Two of the four rotors on a light racing quadcopter turn clockwise, seen from above, and need a propeller that survives brushes with gates. Datum: the motor's seat, z up.

- The seat is 9 mm across, with an M5 stud that stands 14 mm above it.
- A flanged lock nut, 10.8 mm across and 6 mm high, clamps the propeller and must engage fully.
- The class allows 101.6 mm in diameter; the next rotor's axis is 107 mm away.
- 4.5 N of thrust at about 27,000 rpm, from 44 mN m.
- Balance matters, since the craft's gyro feels every vibration.
- Outdoor use. 6,000 a year, plus spares.

Thrust and crashes pull the choice two ways: thin blades are efficient, but must not snap. Polycarbonate bends before it breaks, and moulding repeats the twisted blade exactly. Two equal blades balance each other.

The diameter is 100.8 mm, just inside the class. The blades are steep near the hub and flatten outward, from about 30 degrees at 13 mm radius to 19 at 43 mm, because the outer part moves faster. 

Each blade lifts 2.25 N at about 35 mm. At 9 mm radius that gives 2.25 x 26 x 6 / (7.1 x 2.1²) = 11 MPa as a rectangle, or about 17 for the aerofoil. Spin adds 9 MPa: 0.54 g at 27 mm and 2,830 rad/s pull with 117 N on 13 mm². The blade is still 1.2 mm thick near its tip, so that the mould fills.

The hub is 12.8 mm across, wider than the nut's flange, and 6.4 mm high. With the nut that makes 12.4 mm, and the stud shows 1.6 mm.

The model, in build123d:

```python
"""Propeller CW."""

import math
from build123d import *

DRAFT = 0.75
LEAD_IN = 0.3
HUB_D, HUB_H, HUB_BORE, ROOT_BLEND, BLADE_EDGE, CAMBER = 12.8, 6.4, 5.05, 0.8, 0.4, 0.04
AIRFOIL = [(0, 0), (0.04, 0.55), (0.12, 0.9), (0.3, 1), (0.6, 0.9), (0.85, 0.72), (0.95, 0.45), (1, 0)]  # place along the chord, and share of the thickness
BLADE = [(4.4, 4, -4, 3.2, 2.4, 3.8), (6.4, 3.4, -3.3, 3.2, 3.6, 2.8), (9, 3.5, -3.6, 3.2, 4.4, 2.1), (13, 3.9, -4.4, 3.2, 4.8, 1.8), (20, 4.3, -5, 3.2, 4.5, 1.6),
         (28, 4.6, -5, 3.2, 3.9, 1.5), (36, 4.7, -4.1, 3.4, 3.2, 1.4), (43, 4.6, -2.8, 3.6, 2.5, 1.4), (47, 4.1, -1.7, 3.7, 1.9, 1.3),
         (49.3, 2.9, -1, 3.7, 1.2, 1.2), (50.4, 1.2, -0.3, 3.6, 0.4, 0.7)]  # the tips are thick enough to fill
UP = (Align.CENTER, Align.CENTER, Align.MIN)


def eased(rows, count, measured):
    """Rows at even steps on curves that pass through the given ones and never overshoot them."""
    steps = [math.dist(a[:measured], b[:measured]) for a, b in zip(rows, rows[1:])]
    rates = [[(v - u) / h for u, v in zip(a, b)] for a, b, h in zip(rows, rows[1:], steps)]
    slopes = [rates[0], *([2 * p * q / (p + q) if p * q > 0 else 0 for p, q in zip(a, b)] for a, b in zip(rates, rates[1:])), rates[-1]]
    out = []
    for i in range(count):
        s, k = i * sum(steps) / (count - 1), 0
        while k < len(steps) - 1 and s > steps[k]:
            s, k = s - steps[k], k + 1
        t, h = s / steps[k], steps[k]
        out.append([(1 + 2 * t) * (1 - t) ** 2 * a + t * (1 - t) ** 2 * h * p + t * t * (3 - 2 * t) * b + t * t * (t - 1) * h * q
                    for a, b, p, q in zip(rows[k], rows[k + 1], slopes[k], slopes[k + 1])])
    return out


def slope(height, degrees=DRAFT):
    return height * math.tan(math.radians(degrees))


def camber_line(row, hand, face):
    """Points from the leading to the trailing edge: on the upper face (1), the lower (-1) or between them (0)."""
    r, lead, trail, z, rise, thick = row
    points = []
    for u, fullness in AIRFOIL:
        middle = z + rise * (0.5 - u) + 4 * u * (1 - u) * CAMBER * (lead - trail)
        points.append(Vector(r, hand * (lead + (trail - lead) * u), middle + face * (BLADE_EDGE + (thick - BLADE_EDGE) * fullness) / 2))
    return points


def blade_curve(points):
    return Edge.make_spline(points, parameters=[0, 0.09, 0.19, 0.35, 0.59, 0.81, 0.92, 1])


BLADE_ROWS = eased(BLADE, 30, 3)
hand = -1

sections = []
for row in BLADE_ROWS:
    upper, lower = camber_line(row, hand, 1), camber_line(row, hand, -1)
    sections.append(Wire([blade_curve(upper), Edge.make_line(upper[-1], lower[-1]), blade_curve(lower), Edge.make_line(lower[0], upper[0])]))
blade = Solid.make_loft(sections)
with BuildPart() as propeller:
    Cone(HUB_D / 2, HUB_D / 2 - slope(HUB_H, 1.2), HUB_H, rotation=(0, 0, 90), align=UP)
    fillet(propeller.edges().sort_by(Axis.Z)[-1], 0.5)
    with PolarLocations(0, 2):
        add(blade)
    fillet([edge for edge in propeller.edges().filter_by(GeomType.BSPLINE) if all(math.hypot((edge @ t).X, (edge @ t).Y) < HUB_D / 2 + 0.1 for t in (0, 0.5, 1))], ROOT_BLEND)
    with Locations(-Plane.XY):
        CounterSinkHole(HUB_BORE / 2, HUB_BORE / 2 + LEAD_IN, HUB_H, 90)

result = propeller.part
```
